Datum: midpoint between the two front dampers; distances run aft, then to each side.

- Carries a 75 g action camera on a racing quadcopter, isolated from the motors' shake.
- Sits on three rubber dampers: two at 0, ±13, and one at 26.3 aft on the centre line. Each has a neck 6.2 mm across and 2 mm long, which the part must grip. They are the only support.
- The camera is tied down by a band 13 mm wide and 1.5 thick, which passes through the part about 22 mm apart, centred near 16 aft.
- Load: 4.5 N down at full thrust. The part sinks up to 2 mm and nods by 2 to 3 degrees.
- Below: a deck at 6.5 mm, with screw ends up to 2 mm high.
- It must show which way is forward.
- Outdoors, crashes.
- Yearly need: 3,000.

A flat plate does this job. It is routed from 2 mm phenolic laminate, the length of the dampers' necks, with 5.9 mm holes that grip the 6.2 mm rubber.

It measures 46 by 36 mm. The thinnest web, behind the rear damper hole, is 1.55 mm. Two slots of 14.5 by 2.2 mm, 22.4 mm apart, take the band. A window of 14 by 10.4 mm between them saves weight.

The section through window and slots keeps 21.2 mm. With 4.5 N halfway between front and rear dampers it sees 4.5 × 26.3 / 4 / (21.2 × 2² / 6) = 2 MPa.

Forward is shown by an arrow cut through the sheet, which cannot wear off as paint would. Its inside corners have a radius of 0.8 mm, so a 1.5 mm cutter can make them. The front edge is a shallow curve.

The model, in FreeCAD:

```python
"""Floating plate, with its underside on z = 0. Forward is -x; the brief's datum lies at x = -76.8, y = 0."""

import math

import FreeCAD as App
import Part
from FreeCAD import Vector

PLATE_T = 2
HALF_WIDTH = 18
CORNER_R = 3.5
SLOT_W = 2.2
FLOAT_FRONT, FLOAT_CORNER, FLOAT_REAR = -93, -90.3, -46
FLOAT_FRONT_R = 90
FLOAT_WINDOW = (-63, 14, 10.4)
FLOAT_SLOT_X, FLOAT_SLOT_Y, FLOAT_SLOT_L = -61, 11.2, 14.5
ARROW_TIP, ARROW_BARB, ARROW_END = -90.3, -82, -73.7
ARROW_HEAD, ARROW_SHAFT, ARROW_R = 8.3, 3.4, 0.8
DAMPERS = [(-76.8, -13), (-76.8, 13), (-50.5, 0)]
DAMPER_HOLE = 5.9  # grips the neck


def pair(x, y):
    return [(x, -y), (x, y)]


def prism(edges):
    return Part.Face(Part.Wire(edges)).extrude(Vector(0, 0, PLATE_T))


def rounded(corners):
    """A plate-thick prism through corners (x, y, radius)."""
    points = [Vector(x, y, 0) for x, y, _ in corners]
    bends = []  # start, middle and end of each corner's arc
    for i, (x, y, radius) in enumerate(corners):
        p = points[i]
        a = (points[i - 1] - p).normalize()
        b = (points[(i + 1) % len(points)] - p).normalize()
        half_angle = a.getAngle(b) / 2
        setback = radius / math.tan(half_angle)
        middle = p + (a + b).normalize() * (radius / math.sin(half_angle) - radius)
        bends.append((p + a * setback, middle, p + b * setback))

    edges = []
    for i, (start, middle, end) in enumerate(bends):
        if corners[i][2]:
            edges.append(Part.Arc(start, middle, end).toShape())
        edges.append(Part.LineSegment(end, bends[(i + 1) % len(bends)][0]).toShape())
    return prism(edges)


def both_sides(half):
    """Completes the corners of a left-right symmetric outline, given from rear to front on the +y side."""
    return half + [(x, -y, r) for x, y, r in reversed(half) if y]


def slot(x, y, length, width):
    """A plate-thick prism with round ends, along x and centred on (x, y)."""
    r = width / 2
    c = length / 2 - r
    rear_top, front_top = Vector(x + c, y + r, 0), Vector(x - c, y + r, 0)
    rear_bottom, front_bottom = Vector(x + c, y - r, 0), Vector(x - c, y - r, 0)
    return prism([
        Part.LineSegment(rear_top, front_top).toShape(),
        Part.Arc(front_top, Vector(x - c - r, y, 0), front_bottom).toShape(),
        Part.LineSegment(front_bottom, rear_bottom).toShape(),
        Part.Arc(rear_bottom, Vector(x + c + r, y, 0), rear_top).toShape(),
    ])


arrow = [(ARROW_END, ARROW_SHAFT, ARROW_R), (ARROW_BARB, ARROW_SHAFT, 0), (ARROW_BARB, ARROW_HEAD, ARROW_R), (ARROW_TIP, 0, ARROW_R)]
window_x, window_l, window_w = FLOAT_WINDOW
window = [(window_x + window_l / 2, window_w / 2, ARROW_R), (window_x - window_l / 2, window_w / 2, ARROW_R)]

plate = rounded(both_sides([(FLOAT_REAR, HALF_WIDTH, CORNER_R), (FLOAT_CORNER, HALF_WIDTH, 2), (FLOAT_FRONT, 0, FLOAT_FRONT_R)]))
openings = [rounded(both_sides(arrow)), rounded(both_sides(window))]
openings += [slot(x, y, FLOAT_SLOT_L, SLOT_W) for x, y in pair(FLOAT_SLOT_X, FLOAT_SLOT_Y)]
openings += [Part.makeCylinder(DAMPER_HOLE / 2, PLATE_T, Vector(x, y, 0)) for x, y in DAMPERS]

result = plate.cut(openings)
Part.show(result)
```
